- Design the plate that locks a tripod leg by pressing on both its upper tubes at once.
- Datum: the plane of the tube axes, on the bolt's centre line. The plate lies on the inward side.
- Tubes: 16 mm, at 52 mm either side of the bolt.
- A friction pad lies between plate and tube at each end. It needs a seat 10 mm inward of the datum, 45 to 54 mm from the bolt and 25 mm wide. A key on its back, 5.3 x 19.3 x 1.5 mm, starts 46.1 mm out.
- An M6 bolt pulls outward with 1200 N, through 18 mm disc springs and a 10 mm lock nut. It ends 19 mm inward of the datum.
- A 10 mm release spring round the bolt pushes on the plate's outward face.
- Surrounding frame: 108.8 x 27.3 mm, floor 2 mm inward of the datum.
- The plate must rock a little, so that both tubes are pressed alike.
- Outdoors; 6,000 a year.

This is a beam: 1200 N in the middle and 600 N at each end, for as long as the leg is locked. Glass-filled nylon would creep, so it is die-cast in A380, tumbled and powder coated.

It measures 108 x 26.5 mm, which leaves 0.4 mm all round in the frame. The middle is 13 mm deep, where the bending is greatest. The ends step back to 6.5 mm to make the pads' seats, with recesses for their keys.

A round pocket takes the disc springs and nut, and six more pockets keep the walls even: four deep ones in the middle, and one only 0.8 mm deep behind each pad's seat. All open inward, with draft for a straight pull. The bolt hole widens from 6.6 mm at the nut's seat to 7.2 mm at the outward face, so the plate can rock.

The rails beside the nut are the weak place: an estimated 111 MPa against a yield of 160, with one corner closer still. That needs a test.

CAD program (CadQuery, mm):

```python
"""Pressure plate. On the bolt's axis, z outward from the outer tubes' plane."""

import cadquery as cq

CORE_DRAFT = 2
M6_HOLE = 6.6
CLAMP_DISC = (18, 6.2, 0.7, 0.3)
PLATE_L, PLATE_W, PLATE_FRONT, PLATE_BACK, NUT_SEAT = 108, 26.5, 3.5, 16.5, 8
PLATE_STEP = 43
SHOE_X = 45
SHOE_SEAT = 10
SHOE_KEY = 1.5


def rounded(plan, length, width, radius):
    """Rectangles with round corners, at the points of the plan."""
    return plan.rect(length - 2 * radius, width - 2 * radius).offset2D(radius)


seat = cq.Workplane("XY", origin=(0, 0, -SHOE_SEAT))
back = cq.Workplane("XY", origin=(0, 0, -PLATE_BACK))
front = cq.Workplane("XY", origin=(0, 0, -PLATE_FRONT))

plate = rounded(seat, PLATE_L, PLATE_W, 1.5).extrude(SHOE_SEAT - PLATE_BACK, taper=CORE_DRAFT)
plate = rounded(plate.copyWorkplane(seat), 2 * PLATE_STEP, PLATE_W, 1.5).extrude(
    SHOE_SEAT - PLATE_FRONT, taper=CORE_DRAFT
)

plate = rounded(plate.copyWorkplane(back).rarray(52, 11, 2, 2), 27, 7.5, 2).cutBlind(
    PLATE_BACK - NUT_SEAT, taper=2 * CORE_DRAFT
)
plate = (
    plate.copyWorkplane(back)
    .circle(CLAMP_DISC[0] / 2 + 0.9)  # for the disc springs and the lock nut
    .cutBlind(PLATE_BACK - NUT_SEAT, taper=2 * CORE_DRAFT)
)
plate = rounded(
    plate.copyWorkplane(back).pushPoints([(SHOE_X + 2, 0), (-SHOE_X - 2, 0)]), 8, 18.5, 2
).cutBlind(0.8, taper=2 * CORE_DRAFT)
plate = (
    plate.copyWorkplane(front)
    .circle(M6_HOLE / 2 + 0.3)
    .cutBlind(PLATE_FRONT - NUT_SEAT, taper=2 * CORE_DRAFT)
)

# for the shoes' keys
x0, x1 = SHOE_X + 1, PLATE_L / 2 - 2.5
plate = rounded(
    plate.copyWorkplane(seat).pushPoints([((x0 + x1) / 2, 0), (-(x0 + x1) / 2, 0)]),
    x1 - x0,
    PLATE_W - 7,
    1,
).cutBlind(-SHOE_KEY - 0.1, taper=2 * CORE_DRAFT)

result = plate
```
